This is the swinging rear arm of a monitor clamp. Positions are from the clamp screw's axis, heights from the hinge axis.

- Hinge axis 49.5 mm away, between knuckles at least 28.3 mm apart and 15 mm across. Two 6.03 mm knurled pins press in 10 mm from each side and turn against 0.25 N m each.
- The fixed plate is 50 mm wide, its top 10 mm up. The arm butts on it when open. At 90° it stops on shoulders that reach 10.5 mm from the hinge axis.
- Clamp screw: 5.9 mm journal, 10 N thrust through a 12 mm washer at height 6; retaining clip at 10.4.
- Dial plate on top: three M2.5 screws at 8 mm radius, reaching 4 mm in.
- Below: a 68 mm cup and 190 g ring weight, on three M3 screws at 22 mm radius that end at height 5.
- Tightening direction, anticlockwise from above, marked outside a 46 mm dial ring.
- 50,000 a year.

The arm needs hinge bores, threads and a thin shell in one piece, so at 50,000 a year I die-cast it in A380 aluminium, then ream and tap it. The skin is 2 mm, with 2° of draft.

The barrel is 27.8 mm long, which leaves at least 0.25 mm at each knuckle. Its 6 mm bore grips the knurls by 0.03 mm, inside a 2.5 mm wall. The end face butts on the plate when open; the side walls' lower rims meet the shoulders at 90°.

Around the clamp screw a 21 mm hub thickens the skin to 4 mm. That puts the washer's face at height 6, leaves 0.4 mm under the clip and gives the M2.5 screws 4 mm of thread. Three bosses come down to the hinge's level, take the M3 screws and press on the ring weight.

An arc with plus and minus signs is sunk 0.25 mm at 25.5 mm radius, where the dial ring leaves it in view.

The part in CadQuery (millimetres):

```python
"""Leg."""

import cadquery as cq
from math import cos, radians, sin, tan

CAST_DRAFT, CAST_FILLET = 2, 0.8
ARM_W, ARM_EDGE, SEAM = 50, 1.3, 0.4
LEG_L = 49.5
ARM_T = 10
SKIN = 2
KNUCKLE_R = 7.5
BARREL_R = 5.5
BARREL_L = 27.8
HINGE_GAP = 0.5
STOP_R = 10.5
TORQUE_PIN = 6
HOUSING_D = 68
HOUSING_RIM, HUB_D, HUB_Z, DIAL_SCREW_R, CUP_SCREW_R = 1.2, 21, 6, 8, 22
SCALE_R, SCALE_SPAN, SIGN_ANGLE, SIGN_L, MARK_W, MARK_DEPTH = 25.5, 48, 32, 3, 0.8, 0.25
DIMPLE_D, DIMPLE_DEPTH = 3.6, 0.6  # room for the gate mark under the dial plate
SPINDLE_D = 6
SMALL_SCREW, CUP_SCREW = (2.5, 0.45), (3, 0.5)  # diameter and pitch
CUP_TAP = (6, 7.7)


def polar(radius, angle):
    """The point (x, y) at that radius and angle."""
    return radius * cos(radians(angle)), radius * sin(radians(angle))


DIAL_SCREWS = [polar(DIAL_SCREW_R, a) for a in (90, 210, 330)]
CUP_SCREWS = [polar(CUP_SCREW_R, a) for a in (30, 150, 270)]
SIDES = (1, -1)


def lean(height, angle):
    """How far a drafted face moves over that height."""
    return height * tan(radians(angle))


def spun(*points):
    """The solid that an outline of (r, z) sweeps about z."""
    return cq.Workplane("XZ").polyline(points).close().revolve(360, (0, 0, 0), (0, 1, 0))


def drafted(length, width, radius, height, taper, y=0):
    """A rounded block that starts at z = 0 and narrows by its taper."""
    return (
        cq.Workplane("XY", origin=(0, y, 0))
        .sketch()
        .rect(length, width)
        .vertices()
        .fillet(radius)
        .finalize()
        .extrude(height, taper=taper)
    )


ARM_FLAT = ARM_W / 2 - lean(ARM_T, CAST_DRAFT) - ARM_EDGE
POCKET_W = ARM_W - 2 * (SKIN + lean(ARM_T - SKIN, 2 * CAST_DRAFT))


def arm_bar(start, end):
    """The arm's section from y = start to end, drafted both ways from the hinge's level."""
    half = [(ARM_FLAT, ARM_T), (ARM_FLAT + ARM_EDGE, ARM_T - ARM_EDGE), (ARM_W / 2, 0), (ARM_W / 2 - lean(STOP_R + 1, CAST_DRAFT), -STOP_R - 1)]
    outline = half[::-1] + [(-x, z) for x, z in half]
    return cq.Workplane("XZ", origin=(0, end, 0)).polyline(outline).close().extrude(end - start)


def tapped_hole(d, pitch, thread, depth):
    """A blind hole down from z = 0, with the drill's point at its depth."""
    core = (d - pitch) / 2
    return spun((0, 0), (0, -depth), (core, 0.6 * core - depth), (core, -thread), (d / 2, -thread), (d / 2, 0))


def dimple():
    """A shallow pocket down from z = 0, under the gate of the piece that lies there."""
    r = DIMPLE_D / 2
    return spun((0, 0), (0, -DIMPLE_DEPTH), (r - DIMPLE_DEPTH, -DIMPLE_DEPTH), (r, 0))


def knuckle_room():
    """The room beside the leg's barrel, with z along the hinge."""
    room, end = KNUCKLE_R + HINGE_GAP + 0.1, BARREL_L / 2
    return spun((0, end), (room, end), (room + lean(ARM_W - end, 1), ARM_W), (0, ARM_W))


tapped = True

r, under = HOUSING_D / 2, ARM_T - SKIN
rim, wall = lean(HOUSING_RIM, CAST_DRAFT), lean(under, CAST_DRAFT)
hinge = cq.Workplane("YZ", origin=(0, -LEG_L, 0))

partition = spun((r - SKIN, 0), (r, 0), (r + wall, under), (r - SKIN - wall, under)).intersect(arm_bar(-LEG_L, 0))

pocket = (
    drafted(POCKET_W + 2 * wall, LEG_L + 4 + 2 * wall, 1.5 + wall, under, CAST_DRAFT, -LEG_L / 2 - 2)
    .faces(">Z")
    .edges()
    .fillet(CAST_FILLET)
    .cut(drafted(BARREL_L, 2 * BARREL_R + 1, 0.5, under, -CAST_DRAFT, -LEG_L))
)

leg = (
    cq.Workplane("YZ")
    .polyline([(0, 0), (0, ARM_T), (SEAM - LEG_L, ARM_T), (-LEG_L, ARM_T - SEAM), (-LEG_L, 0)])
    .close()
    .extrude(ARM_W / 2, both=True)
    .intersect(arm_bar(-LEG_L, 0))
    .union(spun((0, 0), (r, 0), (r - rim, HOUSING_RIM), (ARM_FLAT + 0.1, ARM_T), (0, ARM_T)))
    .cut(spun((0, 0), (r - SKIN, 0), (r - SKIN - rim, HOUSING_RIM / 3), (ARM_FLAT - 0.5, under), (0, under)))
    .cut(pocket)
    .union(partition)
    .union(hinge.circle(BARREL_R).extrude(BARREL_L / 2, both=True))
)
for side in SIDES:
    leg = leg.cut(knuckle_room().rotate((0, 0, 0), (0, 1, 0), 90 * side).translate((0, -LEG_L, 0)))
leg = leg.union(spun((0, HUB_Z), (HUB_D / 2, HUB_Z), (HUB_D / 2 + 0.5, under), (0, under)))
for x, y in CUP_SCREWS:
    leg = leg.union(spun((0, 0), (3, 0), (3 + wall, under), (0, under)).translate((x, y, 0)))

# the dial's scale
inner, outer = SCALE_R - MARK_W / 2, SCALE_R + MARK_W / 2
first, last = 270 - SCALE_SPAN / 2, 270 + SCALE_SPAN / 2
scale = (
    cq.Workplane("XY", origin=(0, 0, ARM_T))
    .moveTo(*polar(inner, first))
    .threePointArc(polar(inner, 270), polar(inner, last))
    .tangentArcPoint(polar(outer, last), relative=False)
    .threePointArc(polar(outer, 270), polar(outer, first))
    .tangentArcPoint(polar(inner, first), relative=False)
    .close()
    .extrude(-MARK_DEPTH)
)
sign = cq.Workplane("XY", origin=(0, -SCALE_R, ARM_T))
minus = sign.rect(SIGN_L, MARK_W).extrude(-MARK_DEPTH)
plus = minus.union(sign.rect(MARK_W, SIGN_L).extrude(-MARK_DEPTH))
leg = (
    leg.cut(scale)
    .cut(plus.rotate((0, 0, 0), (0, 0, 1), SIGN_ANGLE))
    .cut(minus.rotate((0, 0, 0), (0, 0, 1), -SIGN_ANGLE))
)

for x, y in DIAL_SCREWS:  # one for each way that the dial plate goes on
    leg = leg.cut(dimple().translate((-x, -y, ARM_T)))

if tapped:
    leg = (
        leg.cut(cq.Workplane("XY").circle(SPINDLE_D / 2).extrude(ARM_T))
        .cut(hinge.circle(TORQUE_PIN / 2).extrude(ARM_W / 2, both=True))
        .cut(cq.Workplane("XY").pushPoints(DIAL_SCREWS).circle(SMALL_SCREW[0] / 2).extrude(ARM_T))
    )
    for x, y in CUP_SCREWS:
        leg = leg.cut(tapped_hole(*CUP_SCREW, *CUP_TAP).rotate((0, 0, 0), (1, 0, 0), 180).translate((x, y, 0)))

result = leg
```
